The far end of a bandsaw's rip fence slides on a plastic foot behind the table. This part is its track.

Measured from the table's top rear edge at the band: the foot is 16 mm in diameter, runs 17 mm behind the edge, and its sole is 14 mm below the table's top. It travels from 59 to 442 mm left of the band. The table itself ends 410 mm to the left and 275 mm to the right. It has M8 threads 34 mm down, at 370 and 130 mm left and 235 mm right.

The foot carries about 50 N of the fence's weight, and a hand leaning on the fence can add 150 N. People reach round this edge to take off sawn boards. Yearly need: 500.

A light angle is enough: a level flange for the foot and a leg screwed to the table's edge. It is 4 mm S235, laser-cut and folded.

The flange's top is 14 mm down and reaches 26 mm back. The foot's sole covers 9 to 25 mm, so it lies wholly on the flat, clear of the table and just inside the outer edge.

To the left the rail runs to 460 mm, 50 mm past the table, so that the foot is still carried at the end of its travel. The load is highest there: 200 N, 72 mm beyond the last screw, is 14 N·m. The 34 mm leg alone would take that at 19 MPa. To the right it runs on to 263 mm.

Hands touch this part, so its edges are brushed before powder coating. That would not blunt square corners, and the left two stand 50 mm past the table, where a hand or hip can strike them. So all four are rounded to 10 mm in the laser-cut blank. The foot reaches no further than 450 mm, where the rounding starts, so it keeps its full seat. The holes are 9 mm, for M8 button heads.

CAD program (OpenSCAD, mm):

```openscad
// Rear rail. x = 0 is the band, with -x to the left; y = 375 is the table's rear edge and z = 0 its top.

$fn = 96;

TABLE_X = [-410, 275];
TABLE_Y = [-235, 375];
RAIL_SCREW_Z = -26;
REAR_RAIL_TOP = -14;
REAR_RAIL_SCREWS = [for (x = [-370, -130, 235]) [x, RAIL_SCREW_Z - 8]];
REAR_RAIL_T = 4;
CLEAR_M8 = 9;
CORNER_R = 10;  // hands and hips meet the corners
eps = 0.01;

y = TABLE_Y[1];
ends = [TABLE_X[0] - 50, TABLE_X[1] - 12];
bend_r = REAR_RAIL_T;  // inner radius of the bend

function arc(c, r, from, to, n = $fn / 4) =
    [for (i = [0 : n]) let (a = from + (to - from) * i / n) c + r * [cos(a), sin(a)]];

// The section of the bent sheet, in (y, z).
module section() {
    outer_r = bend_r + REAR_RAIL_T;
    c = [y + outer_r, REAR_RAIL_TOP - outer_r];
    polygon(concat(
        [[y + 26, REAR_RAIL_TOP]],
        arc(c, outer_r, 90, 180),
        [[y, -48], [y + REAR_RAIL_T, -48]],
        arc(c, bend_r, 180, 90),
        [[y + 26, REAR_RAIL_TOP - REAR_RAIL_T]]
    ));
}

// What the rounding takes off a corner at [0, 0] whose metal lies toward +x and +y.
module corner_cut() {
    polygon(concat(
        [[-eps, -eps], [CORNER_R, -eps]],
        arc([CORNER_R, CORNER_R], CORNER_R, 270, 180),
        [[-eps, CORNER_R]]
    ));
}

module rail() {
    difference() {
        translate([ends[0], 0, 0])
            rotate([90, 0, 90])
                linear_extrude(height = ends[1] - ends[0])
                    section();

        for (p = REAR_RAIL_SCREWS)
            translate([p[0], y - eps, p[1]])
                rotate([-90, 0, 0])
                    cylinder(d = CLEAR_M8, h = REAR_RAIL_T + 2 * eps);

        for (k = [0, 1]) {
            translate([ends[k], y + 26, REAR_RAIL_TOP - REAR_RAIL_T - eps])  // the flange's corners
                linear_extrude(height = REAR_RAIL_T + 2 * eps)
                    rotate(270 - 90 * k)
                        corner_cut();
            translate([ends[k], y + REAR_RAIL_T + eps, -48])  // the leg's corners
                rotate([90, 0, 0])
                    linear_extrude(height = REAR_RAIL_T + 2 * eps)
                        rotate(90 * k)
                            corner_cut();
        }
    }
}

rail();
```
